Where a robot's cables cross a folding joint, something must span them and carry a thin guard plate, so that a pipe's rim can't catch them. Seen from the joint's axis (x toward the body) and the top of its cap, a yoke with a rounded end of 13 mm radius turns up to 6.5 mm high, and one 5 mm, one 3 mm and four 2 mm cables pass over it side by side; the cap has screw holes for M3 at x 18, y ±18, and the guard plate is held by M2.5 screws at x 19.5, y ±6. All of it must pass a 100 mm bore whose axis lies 30 mm below the cap's top; ten are needed a year.

The cables need 6.5 mm of height for the yoke and 5 mm for the thickest of them. I put the underside of the bar at 12.5 mm, which leaves 1 mm free. Side by side they take 16 mm, so the opening is 21 mm wide and they can shift as the joint folds. Square edges would chafe them as they slide, so the opening's edges are rounded by 1 mm on both faces of the bridge.

The bridge is a plain hat profile, milled from 6061-T6 and 10 mm wide. It starts at x 14.5, which is 1.5 mm clear of the yoke's end. The legs are 3.5 mm thick and the bar 3 mm, enough for M2.5 threads right through.

The feet are 4 mm thick and reach 23 mm from the middle. They use the cap's own M3 holes, so no further ones are needed. The fillet between leg and foot is held to 1.2 mm, because the screw heads begin 1.25 mm from the leg. The top corners are rounded by 3 mm, toward the pipe's wall.

The part in build123d (millimetres):

```python
"""Guard bridge. x and y start at the joint's axis, z at the ground: the cap's top, on which the feet stand, is that of its raised pads, PAD_TOP, at z 77.5; CAP_TOP is the lower face between them."""

import math
from build123d import *

Z = Vector(0, 0, 1)
BOTH = (1, -1)
PITCH = {2: 0.4, 2.5: 0.45, 3: 0.5, 4: 0.7, 6: 1}
CLEAR = {2: 2.4, 2.5: 2.9, 3: 3.4, 4: 4.5, 6: 6.6}
LEAD_IN = 0.4
HOUSING_Z = (42, 69.5)
CAP_T = 4
CAP_TOP = HOUSING_Z[1] + CAP_T
CAP_SCREW, PAD_TOP = 18, CAP_TOP + 4  # the cap's raised pads stop the yoke
BRIDGE_X, BRIDGE_GAP, BRIDGE_LEG, BRIDGE_FOOT, BRIDGE_TOP, BRIDGE_BAR = (14.5, 24.5), 10.5, 14, 23, 93, 3
GUARD_SCREW = 6


def at(point, way=Z, across=None):
    """A place whose z points along way."""
    return Location(Plane(origin=tuple(point), z_dir=way, x_dir=across))


def sunk(kind, spots, way, d, steps, sink=0.0):
    """Holes of one kind: drill, tap, ream or bore; each step is a diameter and its depth."""
    with Locations(*[at(spot, -Vector(way)) for spot in spots]):
        for across, depth in steps:
            Cylinder(across / 2, depth, align=(Align.CENTER, Align.CENTER, Align.MAX), mode=Mode.SUBTRACT)
        if kind != "tap" and len(steps) > 1:  # the drill's point
            with Locations((0, 0, -depth)):
                Cone(0, across / 2, 0.3 * across, align=(Align.CENTER, Align.CENTER, Align.MAX), mode=Mode.SUBTRACT)
        if sink:
            Cone(d / 2, sink / 2, (sink - d) / 2, align=(Align.CENTER, Align.CENTER, Align.MAX), mode=Mode.SUBTRACT)


def drilled(spots, way, d, depth, lead_in=False, pointed=False):
    sunk("drill", spots, way, d, [(d, depth)] * (1 + pointed), (d + 2 * LEAD_IN) * lead_in)


def tapped(spots, way, d, depth, blind=True):
    sunk("tap", spots, way, d, [(d, depth)] + [(d - PITCH[d], depth + 2 * PITCH[d])] * blind)


def outline(*corners):
    """A face through corners (u, v) or (u, v, radius)."""
    turn = sum(a[0] * b[1] - a[1] * b[0] for a, b in zip(corners, corners[1:] + corners[:1]))
    corners = corners if turn > 0 else corners[::-1]
    path, edges = [], []
    for k, (u, v, *radius) in enumerate(corners):
        here = Vector(u, v)
        back, on = ((Vector(c[:2]) - here).normalized() for c in (corners[k - 1], corners[(k + 1) % len(corners)]))
        half, r = math.radians(back.get_angle(on)) / 2, sum(radius)
        path.append((here + back * (r / math.tan(half)), here + (back + on).normalized() * (r / math.sin(half) - r), here + on * (r / math.tan(half)), r))
    for (first, middle, last, r), following in zip(path, path[1:] + path[:1]):
        if r:
            edges.append(Edge.make_three_point_arc(first, middle, last))
        if (following[0] - last).length > 1e-6:
            edges.append(Edge.make_line(last, following[0]))
    return Face(Wire(edges))


def on_top(spots, z):
    return [(x, y, z) for x, y in spots]


BRIDGE_FOOT_T = 4
GUARD_SPOTS = [(sum(BRIDGE_X) / 2, s * GUARD_SCREW) for s in BOTH]

foot = PAD_TOP + BRIDGE_FOOT_T
half = [(BRIDGE_GAP, BRIDGE_TOP - BRIDGE_BAR, 2.5), (BRIDGE_GAP, PAD_TOP), (BRIDGE_FOOT, PAD_TOP), (BRIDGE_FOOT, foot, 0.5), (BRIDGE_LEG, foot, 1.2), (BRIDGE_LEG, BRIDGE_TOP, 3)]
with BuildPart() as bridge:
    extrude(Plane.YZ.offset(BRIDGE_X[0]) * outline(*half, *[(-y, *rest) for y, *rest in half[::-1]]), BRIDGE_X[1] - BRIDGE_X[0])
    faces = bridge.faces().sort_by(Axis.X)
    opening = [edge for face in (faces[0], faces[-1]) for edge in face.edges() if abs(edge.center().Y) < BRIDGE_GAP + 0.1 and edge.center().Z < BRIDGE_TOP - 0.1]
    fillet(opening, 1)  # the cables slide over these edges
    drilled([(CAP_SCREW, s * CAP_SCREW, foot) for s in BOTH], -Z, CLEAR[3], BRIDGE_FOOT_T)
    tapped(on_top(GUARD_SPOTS, BRIDGE_TOP), -Z, 2.5, BRIDGE_BAR, blind=False)

result = bridge.part
```
